The cabinet of a bench tube furnace has a folded steel wrapper that leaves a gap 314 mm wide at the rear. This part closes it. Sizes are in mm from the middle of its lower edge, x to the right seen from the front.

- The wrapper is 220 high, and its top rim turns inward by 13.5. Continue both.
- A drawer of electrics, 260 wide and reaching 90 up, slides out rearward on the cabinet floor, 1.5 above the lower edge. Its cover is screwed on with M4 at x = ±145, 18 and 82 up.
- Two lid hinges take M4 screws at x = ±94 and ±118, 205 up. Their nuts sit in a stiffener behind this part.
- A conduit gland with an M20 thread goes in at x = 110, 127 up.
- Someone may push the open lid with 100 N, 316 above the hinge axis. It rests on two stops that stand on this part at x = ±150, 35 behind the axis. The hinges then pull up with 100 × 316 / 35 = 900 N together. Each stop is 27 wide, so its outer 6.5 stands on the wrapper, across the seam. Inside, a steel box section of 30 × 10 × 1.5 backs each stop from 110 to 217 up, welded to this part and to the wrapper.
- 300 a year, for indoor use.

The drawer decides the shape. Its opening runs out through the lower edge, because a sill there would stop anything that slides on the floor. At 270 × 93 mm it leaves 5 mm beside the drawer on each side and 3 mm above it.

That leaves a leg 22 mm wide on each side, enough for the pressed M4 nuts of the drawer's cover. The legs are slender, but welding to the wrapper along their outer edges supports them.

I cut it by laser from 1.5 mm DC01 and fold it once. At 300 a year no press tool pays, and mild steel welds to the wrapper and takes the same powder coat. The single fold is the 13.5 mm rim, which closes the ring round the cabinet's top and stiffens the edge just above the hinges.

The hinge holes are plain 4.5 mm clearance holes. The stiffener takes the 900 N pull from the screws and spreads it over this sheet. The sheet behind the stops is to be tested.

The part in OpenSCAD (millimetres):

```openscad
// Base back. The origin is the middle of the cabinet at bench level, with y to the rear:
// the part's lower edge lies at z = 15 and its outer face at y = 142.5.

$fn = 96;

SIDES = [-1, 1];
CLEAR_4 = 4.5;
CLINCH_4 = 5.4;  // shank
DEPTH = 285;
BASE_H = 220;
SHEET = 1.5;
FOOT_H = 15;
PROUD = 1;  // the hinge axis lies this far above the rim
AXIS_Z = FOOT_H + BASE_H + PROUD;
RIM = 13.5;
BACK_W = 314;  // welded in between the wrapper's returns
HATCH_W = 270;  // open down to the floor, for the drawer of electrics
HATCH_H = 93;
HATCH_Z = 65;
HATCH_SCREW_X = 145;
HATCH_SCREW_Y = 32;
CORNER_R = 4;
HINGE_X = 106;
HINGE_PITCH = 24;
SCREW_LINE = 16;  // the hinge screws lie this far below the hinge axis
GLAND_HOLE = 20.5;
BASE_GLAND_X = 110;
BASE_GLAND_Z = 142;
eps = 0.1;


// The area behind one face of the folded sheet, with the bend's radius r.
module behind(r, past = 0) {
    low = [-RIM - past, -BASE_H - past];
    reach = r - 2 * SHEET;
    hull() {
        translate([-2 * SHEET, -2 * SHEET]) circle(r);
        translate(low) square([reach - low[0], 1]);
        translate(low) square([1, reach - low[1]]);
    }
}

// The section of the wall and its rim, from the outside top corner.
module folded() {
    difference() {
        behind(2 * SHEET);
        behind(SHEET, eps);
    }
}

module hatch() {
    translate([0, FOOT_H])
        offset(r = CORNER_R)
            square([HATCH_W - 2 * CORNER_R, 2 * (HATCH_H - CORNER_R)], center = true);
}

// All openings, as seen on the back's x and z.
module openings() {
    hatch();
    for (sx = SIDES, sy = SIDES)
        translate([sx * HATCH_SCREW_X, HATCH_Z + sy * HATCH_SCREW_Y])
            circle(d = CLINCH_4);
    for (hinge = SIDES, leaf = SIDES)
        translate([hinge * HINGE_X + leaf * HINGE_PITCH / 2, AXIS_Z - SCREW_LINE])
            circle(d = CLEAR_4);
    translate([BASE_GLAND_X, BASE_GLAND_Z])
        circle(d = GLAND_HOLE);
}

difference() {
    translate([0, DEPTH / 2, AXIS_Z - PROUD])
        rotate([90, 0, 90])
            linear_extrude(BACK_W, center = true)
                folded();
    translate([0, DEPTH / 2, 0])
        rotate([90, 0, 0])
            linear_extrude(4 * SHEET, center = true)
                openings();
}
```
